- Keeps condensate and brush dust out of two bearings at the bottom of a wind turbine's body.
- Datum: the body's floor, on the axis of the fixed spindle that comes up through it. The floor falls 1° toward the body's mouth, at the front.
- The floor has a 55.6 mm opening, 4 mm deep, with a bearing's outer ring just below. The part stays in it and turns with the body.
- It must not touch the spindle: 35 mm across up to 6 mm, then a 29 mm collar up to 9, a 25 mm waist from 9.5 to 15, and 29 mm again from 15.5. A retaining ring on it, 43 mm across at its eyes, lies from 4 to 2.5 mm below the floor.
- Slip rings 30 mm across are already in place above, and the part has to go on over them.
- A brush holder's underside stands 14 mm over the floor.
- -30 to +60 °C. 20,000 pieces a year.

Nothing rigid in one piece could pass the 30 mm rings and then close in round the 25 mm waist. Rubber can, and EPDM stays elastic in the cold. The hood is compression-moulded.

Its lip has a 28 mm bore, so it stretches by 7% over the rings and springs back round the waist, 1.5 mm clear. It ends at 12.5 mm, below the 29 mm overhang and the brush holder.

The skirt is 56.6 mm across, 0.5 mm a side larger than the opening, and grips by its own squeeze without screws or glue. It reaches 3.5 mm down, stopping 0.5 mm short of the bearing. A 59 mm brim covers the opening's edge. Its underside is 0.5 mm above the datum, because the floor rises by that much at the brim's back.

The wall rises to 7 mm over the floor, and from there the 1.8 mm roof slopes up to the lip, so that water and dust run outwards onto the floor.

The model, in build123d:

```python
"""Bearing hood. Its lip stretches over the slip rings and ends in the spindle's waist, under the 29 mm overhang. The body's floor is z = 0"""

from build123d import *

CHAMFER = 0.5  # how far the wall leans in toward its top, and the radius where it meets the brim
HOOD_D, HOOD_BRIM_D, HOOD_BORE, HOOD_WALL, HOOD_CORNER = 56.6, 59, 28, 2.4, 1.5  # 0.5 a side tight in the opening
HOOD_FOOT, HOOD_BRIM, HOOD_EAVES, HOOD_TOP, HOOD_ROOF_T = -3.5, 0.5, 7, 12.5, 2  # heights over the body's floor, and the roof's thickness, measured upright


def outline(corners, plane=Plane.XY):
    """A face through corners (u, v) or (u, v, radius), with the plane's normal."""
    points = [c[:2] for c in corners]
    if sum(a[0] * b[1] - a[1] * b[0] for a, b in zip(points, points[1:] + points[:1])) < 0:
        points.reverse()
    with BuildSketch(mode=Mode.PRIVATE) as sketch:
        Polygon(*points, align=None)
        for u, v, radius in (c for c in corners if len(c) > 2 and c[2]):
            fillet(sketch.vertices().sort_by_distance((u, v, 0))[0], radius)
    return plane * sketch.sketch.face()


def half_section(corners):
    """The (r, z) outline of a round piece."""
    return outline(corners, Plane.XZ)


def hood_room():
    """The (r, z) contour of the hood's inside, from its foot to its lip."""
    wall, lip = HOOD_D / 2 - HOOD_WALL, HOOD_BORE / 2
    return [(wall, HOOD_FOOT), (wall - CHAMFER, HOOD_EAVES - HOOD_ROOF_T / 2, HOOD_CORNER), (lip, HOOD_TOP - HOOD_ROOF_T), (lip, HOOD_TOP)]


skirt, brim = HOOD_D / 2, HOOD_BRIM_D / 2
outside = [(skirt - CHAMFER, HOOD_EAVES, HOOD_CORNER + HOOD_ROOF_T), (skirt - CHAMFER / 2, HOOD_BRIM + HOOD_ROOF_T, CHAMFER), (brim, HOOD_BRIM + HOOD_ROOF_T / 2),
           (brim, HOOD_BRIM), (skirt, HOOD_BRIM), (skirt, HOOD_FOOT + 1), (skirt - 1, HOOD_FOOT)]
with BuildPart() as hood:
    revolve(half_section(hood_room() + outside), Axis.Z)

result = hood.part
```
